Please design the lid for the outer end of a belt module's end block. Behind it a toothed pulley turns, and fingers and dust should stay out. It comes off whenever the belt or the screws inside are serviced.

Datum: middle of the block's lower edge. The end face is 35 mm wide and 38 mm high. Its window is 13 wide and 20 high, centred 19 up. Four M3 threads, 5.8 mm deep, lie 12 to each side, at heights 9.5 and 32.

It carries no load beyond a knock. Sleeves and leads pass close by, so nothing may catch on it. 900 a year, used indoors.

A flat plate does this job, so it is cut by laser from 3 mm 5052 sheet and then countersunk. Nothing needs milling from solid.

The outline follows the block's face, 35 x 38 mm, with 1 mm corners. It covers the window with 9 mm or more to spare on every side.

The screws must not stand proud. Countersunk M3 heads are 6.72 mm across and need a countersink about 1.7 mm deep, so 3 mm of sheet takes them flush and leaves about 1.3 mm of straight hole beneath. Thinner sheet, 1.5 mm say, would let the heads reach the block before they clamp the cover. The holes are 3.4 mm, on the block's four threads. An M3 x 8 screw then reaches 5 mm into the 5.8 mm of thread.

The part in CadQuery (millimetres):

```python
"""Block cover."""

import cadquery as cq

CLEAR = {3: 3.4, 4: 4.5}
SINK_D = 6.72  # head of ISO 10642 M3
BLOCK_W = 35
BLOCK_H = 38
COVER_T = 3
COVER_HOLES = [(y, z) for z in (9.5, 32) for y in (-12, 12)]
COVER_R = 1

cover = (
    cq.Workplane("XY")
    .box(BLOCK_W, BLOCK_H, COVER_T, centered=(True, False, False))
    .edges("|Z")
    .fillet(COVER_R)
    .faces(">Z")
    .workplane(origin=(0, 0, COVER_T))
    .pushPoints(COVER_HOLES)
    .cskHole(CLEAR[3], SINK_D, 90)
)

result = cover
```
